A servo tilts a 35 g searchlight on each side of a drone, from 90° down to 35° up. This piece joins the two; 8,000 a year.

Datum: the tilt axis at the aircraft's centreline, y outward along it, z up with the lamp level, in mm. The servo's spline, a plain hexagon 3.9 mm across its corners, ends at y 18.2. A plain bush, bore 8, sits in the chassis wall from y 22.3 to 25.3. An E-clip for a 6 mm groove, 0.7 thick, must keep the piece from sliding out.

The lamp's flat side is at y 43.5, centred 6.2 above the axis, with four M1.6 threads at ±6 both ways and a 3 mm cable hole in the middle. The lamp's centre of mass is near y 56.

A lead of three separate wires, two 0.6 mm thick and one 0.4, must get from y 19.7, inside the wall, to that hole, and go through the bush with the piece at assembly. The servo peaks at 0.15 N m; landings reach 5 g. It works in rain.

In a 5 g landing the lamp weighs 1.7 N and bends the crank at the wall by 1.7 × 31 = 53 N mm. That is little, so PA6-GF30 will do, and moulding gives socket, journal, crank and plate in one piece.

The journal is 7.8 mm in the 8 mm bush. Inside the wall a groove, 0.8 wide and 6 in diameter, takes the clip; outside, the thicker root of the crank stops it. The socket for the spline is 2.5 mm deep.

The lead enters a hole in the journal's side, runs through its 3.1 mm bore and leaves by a groove in the crank's underside. A shallow slot along the journal's inner end gives it room while it passes the bush: side by side the wires are 1.6 mm wide and 0.6 high, and the slot is 2.1 wide and 0.9 deep.

Left open round the wires, the bore would let rain inside the wall, for the lead slopes down into it from the lamp. So its outer mouth, in the crank's groove, is filled with silicone once the lead is threaded and drawn to length. The silicone is a neutral-curing one, which doesn't corrode copper, and it cures before the piece goes through the bush. The lead turns with the piece there, so tilting doesn't strain the seal.

The crank rises to a plate 2 mm thick and 16.6 by 17 mm, with four screw holes and a 2.4 mm hole for the lead. The mould parts along the crank, with slides for socket and plate.

CAD program (build123d, mm):

```python
"""Side arm. The crank between a servo and its lamp, along +y. The lead lies in a groove in the journal while that passes its bush."""

from math import copysign, cos, pi, radians, sin, tan
from build123d import *

FINE_CLEAR = 1.9
BASE_HALF_W = 25
LAMP_RISE = 6.2
LAMP_SCREW = 6
SIDE_PLATE_Y = (41.5, 43.5)
ROOT_BLOCK = [(0.4, 5.5), (2.3, 5.4), (3, 4.6), (3.3, 2)]  # at the foot of the crank: distance outward from y 25, half its side
JOURNAL_D = 8
JOURNAL_Y = 15.8
BUSH_Y = 22.3
SPLINE_D = 3.9
LEAD_Y = 19.7
X, Y, Z = Vector(1, 0, 0), Vector(0, 1, 0), Vector(0, 0, 1)
SIDES = (-1, 1)
SIDE_VIEW = Plane.XZ  # x and z; its heights run toward -y


def outline(points, plane=Plane.XY, height=lambda u: 0):
    """A closed sketch through corners (u, v, blend); each corner is blended over that length."""
    at = [plane.from_local_coords((u, v, height(u))) for u, v, _ in points]
    corners = []
    for k, p in enumerate(at):
        back, on = at[k - 1] - p, at[(k + 1) % len(at)] - p
        corners.append([p + way.normalized() * min(points[k][2], 0.46 * way.length) for way in (back, on)])
    edges = []
    for k, (start, end) in enumerate(corners):
        if points[k][2]:
            edges.append(Edge.make_bezier(start, at[k], end))
        edges.append(Edge.make_line(end, corners[(k + 1) % len(at)][0]))
    return Wire(edges)


def inset(points, depth):
    """The same corners, moved inward by depth."""
    at = [Vector(u, v) for u, v, _ in points]
    turn = copysign(1, sum(a.cross(b).Z for a, b in zip(at, at[1:] + at[:1])))
    moved = []
    for k, p in enumerate(at):
        a, b = (p - at[k - 1]).normalized(), (at[(k + 1) % len(at)] - p).normalized()
        q = p + Z.cross(a + b) * (turn * depth / (1 + a.dot(b)))
        blend = points[k][2]
        moved.append((q.X, q.Y, blend and max(blend - turn * depth * a.cross(b).Z / (1 + a.dot(b)), 0.3)))
    return moved


def oblong(u0, u1, v0, v1, blend=0):
    return [(u0, v0, blend), (u1, v0, blend), (u1, v1, blend), (u0, v1, blend)]


def prism(points, start, end, draft=0, plane=Plane.XY):
    """The sketch extruded from one height to another; it narrows by the draft on its way."""
    first = outline(points, plane.offset(start))
    if not draft:
        return Solid.extrude(Face(first), plane.z_dir * (end - start))
    return Solid.make_loft([first, outline(inset(points, abs(end - start) * tan(radians(draft))), plane.offset(end))], ruled=True)


def rod(at, way, d, length, draft=0):
    """A round boss or hole from a point; it narrows by the draft on its way."""
    plane = Plane(at, z_dir=way)
    if draft:
        return Solid.make_cone(d / 2, d / 2 - length * tan(radians(draft)), length, plane)
    return Solid.make_cylinder(d / 2, length, plane)


def turned(points, plane=Plane.XY):
    """A profile (radius, height[, blend]) revolved about the plane's normal."""
    section = outline([(*p, 0)[:3] for p in points], Plane(plane.origin, x_dir=plane.x_dir, z_dir=-plane.y_dir))
    return Solid.revolve(Face(section), 360, Axis(plane.origin, plane.z_dir))


def around(radius, count, first=0):
    return [(radius * cos(a), radius * sin(a)) for a in (radians(first + 360 * k / count) for k in range(count))]


def oval(centre, along, up, down, fullness, taper=0, count=24, camber=Vector()):
    """A smooth section: half its length, its reach to either side and the rise of its middle line, as vectors. Fullness 2 is an ellipse."""
    points = []
    for k in range(count):
        c, s = (copysign(abs(f(2 * pi * (k + 0.5) / count - pi / 2)) ** (2 / fullness), f(2 * pi * (k + 0.5) / count - pi / 2)) for f in (cos, sin))
        points.append(centre + along * c + (up + down) * (0.5 * s * (1 + taper * c)) + (up - down) * (0.5 * s * s) + camber * (1 - c * c))
    return Wire([Edge.make_spline(points, periodic=True, parameters=list(range(count + 1)))])


def join(*features):
    add(list(features), clean=False)


def cut(*features):
    add(list(features), clean=False, mode=Mode.SUBTRACT)


def lamp_screws():
    return [(x * LAMP_SCREW, z * LAMP_SCREW) for x in SIDES for z in SIDES]


def spline_section(d):
    return [(x, z, 0) for x, z in around(d / 2, 6)]


def crank_rows():
    """y and z of the crank's ends, with its half height and half width."""
    return (BASE_HALF_W + 0.5, 0, 4.9, 4.2), (SIDE_PLATE_Y[0] + 0.6, LAMP_RISE + 0.3, 4.4, 3.4)


def crank_groove(wall=0):
    """The lamp's lead lies in the underside of the crank. Silicone fills the bore's mouth here, round the wires."""
    (y0, z0, *_), (y1, z1, *_) = crank_rows()
    side_view = prism([(y0, z0 + 1.7 + wall, 0), (y1, z1 + 1.7 + wall, 0), (y1, -20, 0), (y0, -20, 0)], -5, 5, plane=Plane.YZ)
    return prism(inset(oblong(-1.6, 1.6, y0 + 1.8, y1 - 1.2, 1), -wall), 10, -10, -1) & side_view


inner, outer = SIDE_PLATE_Y
axis, r = Plane((0, 0, 0), x_dir=X, z_dir=Y), JOURNAL_D / 2 - 0.1
with BuildPart() as part:
    join(turned([(0, JOURNAL_Y), (r - 0.4, JOURNAL_Y), (r, JOURNAL_Y + 0.4), (r, BUSH_Y - 0.9), (3, BUSH_Y - 0.9), (3, BUSH_Y - 0.1), (r, BUSH_Y - 0.1),
                 (r, BASE_HALF_W + 1), (0, BASE_HALF_W + 1)], axis))
    join(Solid.make_loft([oval(Vector(0, y, z), Z * high, X * wide, X * wide, 3.5) for y, z, high, wide in crank_rows()], ruled=True))
    join(Solid.make_loft([oval(Vector(0, BASE_HALF_W + out, 0), Z * half, X * half, X * half, 4) for out, half in ROOT_BLOCK], ruled=True))
    crown = prism([(inner + 0.16, LAMP_RISE - 9, 0), (inner - 0.02, LAMP_RISE, 0), (inner + 0.16, LAMP_RISE + 9, 0), (outer, LAMP_RISE + 9, 0),
                   (outer, LAMP_RISE - 9, 0)], -10, 10, plane=Plane.YZ)
    join(prism(oblong(-8.3, 8.3, LAMP_RISE - 8.5, LAMP_RISE + 8.5, 2.4), -outer, 1 - inner, 2, SIDE_VIEW) & crown)
    cut(prism(spline_section(SPLINE_D - 0.06), JOURNAL_Y - 1, JOURNAL_Y + 2.5, plane=axis), rod((0, JOURNAL_Y, 0), Y, 3.1, 12.5, 0.6),
        rod((0, LEAD_Y, 0), -Z, 2, 5), prism(oblong(-1.05, 1.05, JOURNAL_Y - 1, LEAD_Y + 0.3), -3, -5, -3), crank_groove())
    cut(*[rod((x, inner - 0.5, LAMP_RISE + z), Y, FINE_CLEAR, 3) for x, z in lamp_screws()], rod((0, outer, LAMP_RISE), -Y, 2.4, 3.5))

result = part.part
```
